The last gear of a small gearmotor and the shaft end that carries the car's wheel. Heights are from the gear's inner face, outward.

- Driven by a pinion of 9 teeth, module 0.8, tip 9.25 mm, 11.6 mm away, from -0.4 to 2.65 mm; reduction 20:9. That pinion's own wheel passes below -0.4 mm.
- Steel pin from the inner side: knurled end 2.5 ±0.03 mm, entering 5 mm up to a 2.8 mm shoulder. It must always grip.
- Case: inner wall at 2.8 mm, then a 5.55 mm bore up to 4.6 mm, in which this part runs.
- Wheel: its socket tapers, so it needs a shaft 5.4 mm across with flats 3.7 mm apart at 5.2 mm, narrowing by 0.6° a side to 5.24 and 3.54 mm at 13 mm, and a 2 mm thread-forming screw entering the end by 6.4 mm.
- Stalled: 0.23 N·m, 28.5 N at the teeth.
- Up to 200 rpm; greased; 40,000 a year.

Gear and shaft carry the full stall torque, so I mould them as one piece in acetal and have no joint between them. The 20 teeth are 2.55 mm wide. With a form factor of 0.3, 28.5 N puts 47 MPa on the roots, against a yield of about 65 MPa.

A 7.2 mm collar ends 0.15 mm short of the case wall and stops the end float. The 5.4 mm shaft then runs in the bore with 0.15 mm of play and goes on to the flats.

The pin's seat is blind, 5 mm deep and 2.4 ±0.04 mm across, so it is 0.03 to 0.17 mm tight at any mix of tolerances. The plastic round it is 1.5 mm thick on the shaft. Pressing until the pin bottoms sets the length without a gauge. One millimetre of floor separates it from the 1.6 mm pilot hole, which is 7 mm deep, so the wheel's screw can't push the pin out.

The part in CadQuery (millimetres):

```python
"""Output gear."""

from math import acos, cos, pi, radians, sin, sqrt, tan
import cadquery as cq

tapper_pilot = 1.6
lead_in, small_lead_in = 0.3, 0.2
bore_draft = 0.6
case_t = 18.8
case_wall = 1.2
case_room = case_t / 2 - case_wall
pin_seat = 5
knurled_d = 2.5
pin_grip, seat_floor = 0.1, 1  # interference over the straight knurl of 0.5 pitch; wall between seat and screw hole
shaft_d, shaft_flats, shaft_end = 5.4, 3.7, 18.4  # the TT gearmotor's output shaft
flats_from = 10.6
thrust_d = 7.2


class Gear:
    def __init__(self, module, teeth, shift, tip_d, root_d):
        self.module, self.teeth, self.shift = module, teeth, shift
        self.tip_d, self.root_d = tip_d, root_d


pressure_angle = 20
root_round = 0.8  # height of the arc in a root, over half the width of the gap
output_wheel = Gear(0.8, 20, -0.3, 17.3, 13.65)
end_play, rim_w = 0.15, 1.2
output_w = 2.55
web_depth = 0.6
output_z = 5.4
stack_top = case_room - end_play
gate_r, gate_count = 5.4, 3
dimple_d, dimple_depth = 1.6, 0.4  # each pin gate tears off below the gear's face


def flatted(d, across):
    """A circle with two flats that face x."""
    r, x = d / 2, across / 2
    y = sqrt(r**2 - x**2)
    return (
        cq.Workplane("XY")
        .moveTo(x, -y)
        .lineTo(x, y)
        .threePointArc((0, r), (-x, y))
        .lineTo(-x, -y)
        .threePointArc((0, -r), (x, -y))
        .close()
    )


def half_tooth(gear, r):
    """Half the angle that an involute tooth takes up at radius r, in radians."""
    alpha = radians(pressure_angle)
    at_r = acos(min(gear.module * gear.teeth / 2 * cos(alpha) / r, 1))
    return (pi / 2 + 2 * gear.shift * tan(alpha)) / gear.teeth + (tan(alpha) - alpha) - (tan(at_r) - at_r)


def spur(gear):
    """An involute gear's outline with fully rounded roots, and a tooth on +x."""
    root_r, tip_r, step = gear.root_d / 2, gear.tip_d / 2, 2 * pi / gear.teeth
    foot_r = root_r + root_round * root_r * (step / 2 - half_tooth(gear, root_r))
    start_r = max(foot_r, gear.module * gear.teeth / 2 * cos(radians(pressure_angle)))
    radii = [start_r + (tip_r - start_r) * (k / 4) ** 1.5 for k in range(5)]

    def point(r, tooth, side):
        angle = tooth * step + side * half_tooth(gear, r)
        return r * cos(angle), r * sin(angle)

    outline = cq.Workplane("XY").moveTo(*point(foot_r, 0, -1))
    for k in range(gear.teeth):
        if start_r > foot_r:
            outline = outline.lineTo(*point(start_r, k, -1))
        outline = (
            outline.spline([point(r, k, -1) for r in radii[1:]], includeCurrent=True)
            .threePointArc(point(tip_r, k, 0), point(tip_r, k, 1))
            .spline([point(r, k, 1) for r in radii[-2::-1]], includeCurrent=True)
        )
        if start_r > foot_r:
            outline = outline.lineTo(*point(foot_r, k, 1))
        outline = outline.threePointArc(point(root_r, k + 0.5, 0), point(foot_r, k + 1, -1))
    return outline.close()


def turned(*corners):
    """Half a section through the z axis, from corners (r, z)."""
    return cq.Workplane("XZ").polyline(corners).close()


def bore_section(d, z0, z1, chamfer_low=0.0, chamfer_high=0.0, taper=0.0):
    """Half the section of a hole of diameter d halfway up, with a lead-in at either mouth; a positive taper narrows it upward."""
    r0, r1 = (d / 2 + way * (z1 - z0) / 2 * tan(radians(taper)) for way in (1, -1))
    low = [(r0 + chamfer_low, z0), (r0, z0 + chamfer_low)] if chamfer_low else [(r0, z0)]
    high = [(r1, z1 - chamfer_high), (r1 + chamfer_high, z1)] if chamfer_high else [(r1, z1)]
    return turned((0, z0), *low, *high, (0, z1))


def gate_dimples():
    """The hollows in a gear's flat face in which its pin gates end."""
    dimple = cq.Solid.makeCone(dimple_d / 2, dimple_d / 2 - small_lead_in, dimple_depth)
    return cq.Workplane("XY").polarArray(gate_r, 0, 360, gate_count).eachpoint(lambda loc: dimple.moved(loc))


def web_recess(wheel, hub_r, width):
    """Half the section of the ring that thins a wheel between hub and rim."""
    rim_r = wheel.root_d / 2 - rim_w
    return turned((hub_r, width), (hub_r + lead_in, width - web_depth), (rim_r - lead_in, width - web_depth), (rim_r, width))


def shaft_tip():
    """The double-flatted end that takes the wheel, standing on its shoulder."""
    return (
        flatted(shaft_d, shaft_flats)
        .extrude(shaft_end - flats_from, taper=bore_draft)
        .faces(">Z")
        .edges()
        .chamfer(lead_in)
    )


def pin_socket():
    """Half the section of the shaft pin's blind seat; the knurl lets the air out."""
    return bore_section(knurled_d - pin_grip, 0, pin_seat, chamfer_low=lead_in)


result = (
    spur(output_wheel)
    .extrude(output_w)
    .cut(web_recess(output_wheel, thrust_d / 2 + lead_in, output_w).revolve())
    .union(cq.Workplane("XY").circle(thrust_d / 2).extrude(stack_top - output_z))
    .union(cq.Workplane("XY").circle(shaft_d / 2).extrude(flats_from - output_z))
    .union(shaft_tip().translate((0, 0, flats_from - output_z)))
    .cut(pin_socket().revolve())
    .cut(
        bore_section(
            tapper_pilot, pin_seat + seat_floor, shaft_end - output_z, chamfer_high=small_lead_in, taper=-bore_draft
        ).revolve()
    )
    .cut(gate_dimples())
)
```
